The lower half of a range-hood blower's scroll collects air from a double-inlet wheel, 146 mm across its blade tips and 136 mm wide, and leads it without a drone into a 150 mm duct centred 42 mm above the wheel's axis. From the wheel's centre (x across, y rearward, z up, in mm) it meets the hood's panel at y = -99.5, where M4 clip nuts with legs 3.1 apart sit at x = ±54, z = -25; the upper half, screwed down at (±81.5, -82, 18) and (±89, 82, 0); a wiring box, screwed up at (-58, -51, -82) and (15, -51, -82); and two inlet supports, lowered in, with grooves 136.5 across from x = ±79.1 to ±82 and 6 wide keys underneath. It shares 3.7 kg and 0.5 Nm with the upper half, beside mains wiring, at -25 to +45 °C; 100,000 a year.

From the blade tips, the wall stands just over 7 mm off at the tongue, 16 mm below and 22 mm behind, so the passage grows with the air it collects. The tongue's edge is concave on a 140 mm radius: a blade passes it over nearly 11° of rotation instead of all at once, which softens the tone.

I injection mould it in flame-retardant PP, 2.2 mm thick. Folded 0.8 mm steel would weigh 0.8 x 7.85 = 6.3 kg/m², against about 2.3.

The side openings run straight up to the seam, so the supports drop in, and 6.5 mm keyways help to take the torque. Pockets 4.9 mm deep lighten the 7 mm flange, which would sink if it were solid. Its pads are 3.3 mm thick at the holes, to stretch the clip nuts by 0.2 mm, and taper to 1.3 mm at the edge, to spread their legs. The pilot holes for the box are blind, so they leak no air.

CAD program (build123d, mm):

```python
"""Lower scroll."""

from math import radians, tan
from build123d import *

WALL, DRAFT = 2.2, 0.6
SLOPE = tan(radians(DRAFT))
SIDE_X, EDGE_R = 82, 12  # half width, and radius of the side walls' edge
FRONT_Y, REAR_Y = -82.5, 97
AXIS_Z, TOP_Z = 91, 112  # from the wheel's axis down to the floor, and up to the crown
SPIRAL_R = {-1: (87, 90), 1: (70, 107)}  # front and rear arc of each half
OUTLET_Z, LEDGE_Z, THROAT_FALL = 42, 18, 0.1  # collar's axis, seam at the front lugs, slope of the throat's roof
COLLAR_R, BORE_R, COLLAR_Y = 74.5, 72.5, -124.5  # spigot for a 150 mm duct, EN 1506
TONGUE_Z, TONGUE_R, BOWL_R = 2.5, 140, 14  # lowest point and radius of the tongue's edge; its blend into the collar
PORT_R, KEY_W, PLAY = 68.5, 6, 0.25  # side openings for the inlet supports, and their play a side
LIP = 1.5  # overlap along the seam
LUGS = [(81.5, -82, LEDGE_Z), (89, 82, 0)]  # screw places
LUG_H, LUG_SEAT, EAR, EAR_SLIT, GUSSET = 10, 4.5, 8.5, 0.6, 1.6
PILOT_D = 2.7
BOSS_R = 3.6
FLANGE_Y, BACK_Y, POCKET_DEPTH, RING_R = -99.5, -92, 4.9, 76
FLANGE = [(45, 76), (47, 74), (61, 74), (62.5, 76), (65.5, 76), (83.5, 56.5), (83.5, -55.5),
          (65.5, -76), (63, -76), (61, -74), (47, -74), (38.5, -82.5)]
POCKETS = [[(15, 73.5), (44.5, 73.5), (44.5, 55)],
           [(63.5, 73.5), (79.5, 56), (60, 43), (50, 54.5), (63.5, 54.5)],
           [(80.5, 53), (80.5, 3), (60, 3), (60, 39.5)],
           [(80.5, -3), (80.5, -54.5), (63.5, -73.5), (63.5, -54.5), (50, -54.5), (50, -3)]]
CHIN_POCKET = [(44, -55), (44, -73), (37.5, -79.5)]
NUT_X, NUT_Z, PAD, PAD_TAPER = 54, 67, 3.3, 1.5  # the pad is a wedge, so that a clip pinches it with its tips
NOSE, NOSE_T = (3.4, 5.9), 1.3  # the pad's lead-in, from the hole, and its thickness at the edge
NUT_W = 13
NUT_T = 0.76
NUT_GAP = PAD - 0.2
NUT_TIP = 9.3
RIM_R = 72
SKIN = 2
BOX_SCREWS, BOX_SEAT = [(-58, -51), (15, -51)], -86


def both_sides(points):
    """A right half outline and its mirror image."""
    return [*points, *((-x, y) for x, y in reversed(points))]


def across(y, z=0):
    """The plane across the outlet at y, facing the front."""
    return Plane((0, y, z), x_dir=(1, 0, 0), z_dir=(0, -1, 0))


def level(z, side=1):
    """The level plane at z, facing up or down."""
    return Plane((0, 0, z), x_dir=(side, 0, 0), z_dir=(0, 0, side))


def beyond_seam(side):
    """All above (1) or below (-1) the seam, which steps down from the collar's axis to the wheel's."""
    with BuildPart() as body:
        with BuildSketch(Plane.YZ):
            Polygon((-200, OUTLET_Z), (BACK_Y + 0.8, OUTLET_Z), (BACK_Y + 2, LEDGE_Z), (-50, LEDGE_Z), (-30, 0),
                    (200, 0), (200, side * 200), (-200, side * 200), align=None)
        extrude(amount=200, both=True)
    return body.part


def flange_back(side):
    return Plane((0, BACK_Y, OUTLET_Z), x_dir=(1, 0, 0), z_dir=(0, -1, -side * SLOPE))


def volute(side, inset):
    """Spiral, throat and collar of one half: the outside, or at an inset of WALL the air's room."""
    past, radius = 25, BORE_R + WALL - inset
    with BuildPart() as body:
        with BuildSketch(level(-side * past, side)), Locations((0, (FRONT_Y + REAR_Y) / 2)):
            grow = 2 * (past * SLOPE - inset)
            Rectangle(2 * SIDE_X + grow, REAR_Y - FRONT_Y + grow)
        extrude(amount=past + (TOP_Z if side > 0 else AXIS_Z) - inset, taper=DRAFT)
        for end, arc in zip((0, -1), SPIRAL_R[side]):
            crown = body.faces().filter_by(Plane.XY).sort_by(SortBy.AREA)[0]
            fillet(crown.edges().sort_by(Axis.Y)[end], arc - inset)
        cheeks = body.faces().sort_by(Axis.X)
        fillet([e for f in (cheeks[0], cheeks[-1]) for e in f.edges() if side * e.center().Z > 1 - past], EDGE_R - inset)
        # Throat: round above, flat at the sides, with the tongue's concave edge below
        with BuildSketch(across(BACK_Y - 1.5 + inset / 4, OUTLET_Z)):
            flats = both_sides([(radius + side * 60 * SLOPE, -60), (radius, 0)])
            if side > 0:
                Circle(radius)
            else:
                with Locations((0, TONGUE_Z + TONGUE_R - OUTLET_Z)):
                    Circle(TONGUE_R + WALL - inset)
                Rectangle(2 * SIDE_X, 2 * (OUTLET_Z - LEDGE_Z + WALL - inset))
            Polygon(*flats, align=None, mode=Mode.ADD if side > 0 else Mode.INTERSECT)
        extrude(amount=80, dir=(0, 1, -THROAT_FALL if side > 0 else 0))
        # The collar's bore ends in the tongue's bowl
        with BuildSketch(level(OUTLET_Z)) as bowl:
            floor, mouth = FRONT_Y + 1.2 - inset, COLLAR_Y - 30 if inset else FLANGE_Y + 1
            Polygon((0, mouth), (radius, mouth), (radius, floor), (0, floor + 2), align=None)
            fillet(bowl.vertices().group_by(Axis.X)[-1].sort_by(Axis.Y)[-1], BOWL_R + WALL - inset)
        revolve(axis=Axis((0, 0, OUTLET_Z), (0, 1, 0)))
    return body.part


def behind_pads(side):
    """The room for the clip nuts' threaded legs."""
    with BuildPart() as body:
        with BuildSketch(level(OUTLET_Z + side * (NUT_Z + 10), -side)):
            with Locations((0, FLANGE_Y + NUT_T + PAD - 10 * tan(radians(PAD_TAPER)))), GridLocations(2 * NUT_X, 0, 2, 1):
                Rectangle(NUT_W + 1, 5, align=(Align.CENTER, Align.MIN))
        extrude(amount=10 + NUT_TIP + 0.7, taper=PAD_TAPER)
    return body.part


def round_noses(side):
    """The room for the clip nuts' folds; it leaves a nose on each pad that spreads the legs."""
    middle = NUT_T + NUT_GAP / 2
    outline = [(-1, NOSE[0]), (NUT_T, NOSE[0]), (middle - NOSE_T / 2, NOSE[1]), (middle + NOSE_T / 2, NOSE[1]),
               (NUT_T + PAD, NOSE[0]), (10, NOSE[0]), (10, 15), (-1, 15)]
    with BuildPart() as body:
        with BuildSketch(*(Plane.YZ.offset(x) for x in (-NUT_X, NUT_X))):
            Polygon(*[(FLANGE_Y + deep, OUTLET_Z + side * (NUT_Z + out)) for deep, out in outline][::side], align=None)
        extrude(amount=NUT_W / 2 + 0.3, both=True)
    return body.part


def flange(side):
    """Ribbed flange with the collar and two pads for clip nuts."""
    with BuildPart() as body:
        with BuildSketch(across(BACK_Y + 0.5, OUTLET_Z)) as outline:
            Polygon(*both_sides(FLANGE[::-1]), align=None)
            fillet(outline.vertices(), 2)
        extrude(amount=BACK_Y + 0.5 - FLANGE_Y, taper=1)
        split(bisect_by=flange_back(side))
        with BuildPart(mode=Mode.SUBTRACT):
            for corners in [*POCKETS, *(both_sides(p)[len(p):] for p in POCKETS), both_sides(CHIN_POCKET)]:
                with BuildSketch(across(FLANGE_Y - 1, OUTLET_Z).rotated((0, 0, 180))) as pocket:
                    Polygon(*corners[::-1], align=None)
                    fillet(pocket.vertices(), 0.8)
                extrude(amount=POCKET_DEPTH + 1, taper=1.5)
            with BuildSketch(across(BACK_Y, OUTLET_Z)):
                Circle(RING_R)
            extrude(amount=10, taper=1.5, mode=Mode.SUBTRACT)
        add(behind_pads(side), mode=Mode.SUBTRACT)
        for x in (-NUT_X, NUT_X):
            with Locations(across(FLANGE_Y, OUTLET_Z).location * Pos(x, side * NUT_Z)):
                Box(NUT_W + 0.6, 2 * (NUT_TIP + 0.7), 2 * NUT_T, mode=Mode.SUBTRACT)
                Cylinder(3, 20, mode=Mode.SUBTRACT)
        add(round_noses(side), mode=Mode.SUBTRACT)
        with BuildSketch(across(FLANGE_Y + 1, OUTLET_Z)):
            Circle(COLLAR_R + (FLANGE_Y + 1 - COLLAR_Y) * SLOPE)
        extrude(amount=FLANGE_Y + 1 - COLLAR_Y, taper=DRAFT)
    return body.part


def lug(side, reach):
    """A screw boss on the seam with its rounded ear, pointing to +x. Off the wall, a plate and two gussets tie it in."""
    radius = 5.2 if side > 0 else 4.2
    with BuildPart() as body:
        with BuildSketch(level(EAR_SLIT / 2)):
            Rectangle(2 * EAR, 2.4)
        extrude(amount=LUG_H - EAR_SLIT / 2, taper=1.5)
        fillet(body.edges().group_by(Axis.Z)[-1].sort_by(Axis.X)[-1], 4.5)
        if reach > 0:
            with BuildSketch():
                Rectangle(reach + 1, 2 * radius - 0.4, align=(Align.MAX, Align.CENTER))
            extrude(amount=LUG_H - 0.5, taper=1)
            with BuildSketch(level(LUG_H + 1, -1)):
                Rectangle(reach + 0.2, 2 * (radius - GUSSET) - 0.4, align=(Align.MIN, Align.CENTER))
            extrude(amount=LUG_H + 1 - LUG_SEAT, taper=2, mode=Mode.SUBTRACT)
        with BuildSketch():
            Circle(radius)
        extrude(amount=LUG_H - 0.5, taper=1)
    return body.part.rotate(Axis.X, 90 - 90 * side)


def seam_band(inner, outer, start):
    """A strip along the rear seam, between two offsets from the wall's outside."""
    with BuildSketch() as band:
        with Locations((0, (FRONT_Y + REAR_Y) / 2)):
            for out, mode in ((outer, Mode.ADD), (inner, Mode.SUBTRACT)):
                RectangleRounded(2 * (SIDE_X + out), REAR_Y - FRONT_Y + 2 * out, EDGE_R + out, mode=mode)
        split(bisect_by=across(start), keep=Keep.BOTTOM)
    return band.sketch


def ports(side):
    """Openings for the inlet supports; the lower ones run straight up to the seam and have a keyway."""
    with BuildPart() as body:
        with BuildSketch(Plane.YZ):
            Circle(PORT_R)
            if side < 0:
                Polygon(*both_sides([(PORT_R, 0), (PORT_R + 0.4, LEDGE_Z + 2)]), align=None)
                with Locations((0, -PORT_R)):
                    Rectangle(KEY_W + 2 * PLAY, 4)
        extrude(amount=SIDE_X + 5, both=True)
    return body.part


def scroll_half(side):
    """What the upper (1) and the lower (-1) half have in common."""
    with BuildPart() as half:
        add(volute(side, 0))
        add(flange(side))
        for x, y, z in LUGS:
            with Locations(Pos(x, y, z), Pos(-x, y, z) * Rot(Z=180)):
                add(lug(side, x - SIDE_X))
        with BuildSketch(level(0, side)):
            add(seam_band(-1, 1.6, RIM_R + 1))
        extrude(amount=3)
        add(volute(side, WALL), mode=Mode.SUBTRACT)
        add(beyond_seam(side), mode=Mode.INTERSECT)
        add(ports(side), mode=Mode.SUBTRACT)
    return half.part


def seam_screws(rise):
    return [Pos(hand * x, y, z + rise) for x, y, z in LUGS for hand in (1, -1)]


def collar_lap(play):
    """The inner half of the collar's wall, which laps across the seam."""
    with BuildPart() as body:
        with BuildSketch(across(COLLAR_Y, OUTLET_Z)):
            Rectangle(2 * (BORE_R + 0.9 + play), 2 * (LIP + play))
            Circle(BORE_R - play, mode=Mode.SUBTRACT)
        extrude(amount=COLLAR_Y - BACK_Y + 4 - play)
    return body.part


with BuildPart() as scroll:
    add(scroll_half(-1))
    extrude(seam_band(-0.95, 0.35, RIM_R + 3), LIP, dir=(0, 0, 1))
    add(collar_lap(0))
    # Lips behind the seam's step and along the ledge
    for end, top in ((BACK_Y + 2 + LIP, OUTLET_Z - 1), (FRONT_Y + 1, LEDGE_Z + LIP)):
        with BuildSketch(level(LEDGE_Z)), Locations((0, BACK_Y - LIP)), GridLocations(2 * BORE_R - 1.2, 0, 2, 1):
            Rectangle(1.7, end - BACK_Y + LIP, align=(Align.CENTER, Align.MIN))
        extrude(amount=top - LEDGE_Z, taper=DRAFT)
    with Locations(*seam_screws(0)):
        Hole(PILOT_D / 2, LUG_H + 1)
    # Post in the collar
    with BuildSketch(across(COLLAR_Y + 3, OUTLET_Z - BORE_R)):
        Polygon(*both_sides([(4, -0.5), (1.4, 3.5), (1.2, 6)]), align=None)
    extrude(amount=WALL, both=True)
    # Bosses for the electrical box
    with BuildPart():
        with BuildSketch(level(BOX_SEAT + 2 * SKIN)), Locations(*BOX_SCREWS):
            Circle(BOSS_R)
        extrude(amount=20, taper=-1)
        add(volute(-1, WALL / 2), mode=Mode.SUBTRACT)
        with BuildSketch(level(BOX_SEAT + 2 * SKIN)), Locations(*BOX_SCREWS):
            Circle(PILOT_D / 2)
        extrude(amount=10.5, mode=Mode.SUBTRACT)

result = scroll.part
```
